Where a fibre cable leaves a wide, flat connector clasp, we need one soft part that limits the cable's bend and covers the clasp's rear.

x = 0 at the clasp's rear face; the cable leaves toward -x.
- Clasp: 18.2 wide, 5.7 high over its last 5 mm, corners R3.3. A sliding grip ahead comes back to x = 6.05.
- Metal post: oval, 8.4 x 3.8 at x = 1.35, closing to 3.8 round at x = -6.65. A 4.5 barb lies at x = -9.75 to -9.95, falling to 3.5 at x = -10.95.
- Crimp: 3.6 over corners to x = -13.65, then a 2.7 tail to x = -15.65.
- Shrink tube from x = -14.15: 3.5 over the tail, then 2.9 along the cable past x = -40.

Sideways pull 19.4 N; cable radius 30 or more. End before x = -38; stay within 25 wide and 10 high. It waits on the cable and is pushed on last. 200,000 a year.

One moulding in TPE of 85 Shore A is meant to do both jobs, but as drawn it does not limit the bend enough. At the front a hood, 19.6 x 7.1 mm with 0.7 mm walls, slips over the clasp's rear and helps to keep it closed. It reaches x = 5, clear of the grip.

Behind it a round cone tapers from 8.2 to 5.6 mm and ends at x = -27. Its bore follows the post's flare, then grips the 3.8 mm stem by 0.3 mm, with a groove for the barb. Room of 3.6 mm passes the crimp, and the exit is 3.0 mm, for the shrink tube.

Eight pairs of slots, 0.6 mm wide, begin just behind the barb. They lie above and below, then at the sides, in turn, so the cone bends every way.

The mould's halves form the slots, as they all open along the pull. One core forms hood and bore, and the rubber stretches to let it out of the groove. Under 19.4 N the cone misses the radius of 30. The cable bends only behind the crimp, at x = -15.65, where a pull at the cone's end gives 19.4 x 11.35 = 220 N·mm; radius 30 then takes a stiffness of 220 x 30 = 6,600 N·mm². Even without slots, the cone (97 mm⁴ at about 15 MPa) has with its tube and cable only about 2,000, so the radius is 9 mm or less.

A quarter turn at radius 30 also takes 47 mm of guided cable, to x = -63, and the space ends at x = -38. No shape cures this within the space: even a cone moulded in a bend would reach 30 mm past the crimp, to x = -46. A straight one that ends at x = -38 guides 22 mm of cable, or 43° of the turn, and the cable bends sharply behind it.

So the lead engineer has to choose before a mould is made. Either the limit moves to x = -63, which we advise, as it keeps the radius under a sideways pull; or it stays, and a cone redrawn to end there serves only pulls up to 40° from the cable's line. For the first, the cone must be redrawn to x = -63 without slots, from 8.2 mm at the crimp to a thin end, in a TPE of about 85 MPa (some 45 Shore D). At this length the pull's arm is 30 mm, so radius 30 takes 19.4 x 30 x 30 = 17,500 N·mm² at the crimp; 8.2 mm round the 3.6 mm bore has 214 mm⁴ x 85 MPa = 18,200. Its bend under 19.4 N, and in the harder grade the core's way out of the groove and the push over the barb, which takes over five times the force, are then to be tested. Until the choice is made, the model below keeps the short, slotted cone, which misses the radius and is not to be moulded.

The part in CadQuery (millimetres):

```python
"""SC boot."""

import cadquery as cq

cable_d = 2.0
snug, running = 0.05, 0.1  # play a side: trapped pieces, sliding pieces; also small steps and chamfers
lead = 0.3
neck_l = 1.4
post_d = 3.8
post_l = 4.3
post_barb_d = 4.5
post_barb_l = 1.2
land_l = 2.7
flare_l, flare_spread = 8.0, 4.6  # the post's oval part: its length, and how much wider than high it starts
sleeve_neck_l = 0.5
sleeve_tail_l = 1.5
end_wall = neck_l - 2 * snug
post_inset = end_wall + snug
sleeve_l = land_l + sleeve_neck_l + sleeve_tail_l
sc_boot = [(0, 8.2), (-10.0, 7.4), (-27.0, 5.6)]
hood_l, hood_h, hood_r, hood_wall, hump_l = 6.0, 7.1, 4.0, 0.7, 1.5  # the boot's wide mouth, over the clasp's rear
sc_slots = dict(first=-10.8, pitch=3.8, width=0.6, web=2.2)
slot_pairs = 4
boot_grip, crimp_room = 0.3, 3.6  # a boot's bore: so much under its post's size, and round the crimp
sc_shrink_wall = 0.45
sc_exit_d = cable_d + 2 * sc_shrink_wall + running
y_w, tongue_l = 19.6, 10.5
y_l = 15.5
y_h = 5.7


def section(*corners):
    """Half section of a round piece about X, from its (x, diameter) corners."""
    return cq.Workplane("XY").polyline([(x, d / 2) for x, d in corners]).close()


def post_flare():
    """The post's oval part, which closes to the round stem; x = 0 at its wide end."""
    return (
        cq.Workplane("YZ")
        .ellipse((post_d + flare_spread) / 2, post_d / 2)
        .workplane(offset=-flare_l)
        .circle(post_d / 2)
        .loft()
    )


def boot_bore(outside, exit_d, flare):
    """Tight seat on the post with a groove for its barb, room for the crimp, and a cone down to the cable."""
    barb, crimp = post_inset + post_barb_l - post_l - flare, post_inset - post_l - sleeve_l - flare
    bore = section(
        (0, 0), (0, post_d), (-lead, post_d - boot_grip), (barb, post_d - boot_grip), (barb, post_barb_d - running),
        (barb - 2 * running, post_barb_d - running), (barb - post_barb_l, crimp_room), (crimp, crimp_room),
        (crimp - 1, crimp_room - lead), (outside[-1][0], exit_d), (outside[-1][0], 0),
    ).revolve(360, (0, 0, 0), (1, 0, 0))
    return bore.union(post_flare().translate((post_inset, 0, 0)))


def make_boot(outside, first, pitch, width, web):
    """The slotted cone, before it is bored."""
    big = outside[0][1]
    boot = (
        section((0, 0), *outside, (outside[-1][0], 0))
        .revolve(360, (0, 0, 0), (1, 0, 0))
        .faces("<X").edges().fillet(2 * running)
    )
    for k in range(2 * slot_pairs):  # slots above and below, then at the sides, in turn
        slots = (
            cq.Workplane("YZ", origin=(first - k * pitch / 2, 0, 0))
            .polarArray((web + big) / 2, 90 * (k + 1), 360, 2)
            .rect(big, big)
            .extrude(width / 2, both=True)
        )
        boot = boot.cut(slots)
    return boot


def hood_room():
    """The rear of the clasp, which the boot's hood covers; x = 0 at the rear."""
    return (
        cq.Workplane("XY")
        .box(y_l - tongue_l, y_w - 2 * hood_wall, y_h, centered=(False, True, True))
        .edges("|Z and <X").fillet(hood_r - hood_wall)
    )


mouth, root_d = y_l - tongue_l, sc_boot[0][1]
hood = (
    cq.Workplane("XY", origin=(mouth - hood_l, 0, 0))
    .box(hood_l, y_w, hood_h, centered=(False, True, True))
    .edges("|Z and <X").fillet(hood_r)
    .faces("|Z").edges().fillet(lead)
)
hump = section(
    (mouth - lead, 0), (mouth - lead, hood_h - running), (mouth - hump_l, root_d), (0, root_d), (0, 0)
).revolve(360, (0, 0, 0), (1, 0, 0))

result = (
    hood.union(hump)
    .union(make_boot(sc_boot, **sc_slots))
    .cut(boot_bore(sc_boot, sc_exit_d, flare_l))
    .cut(hood_room())
)
```
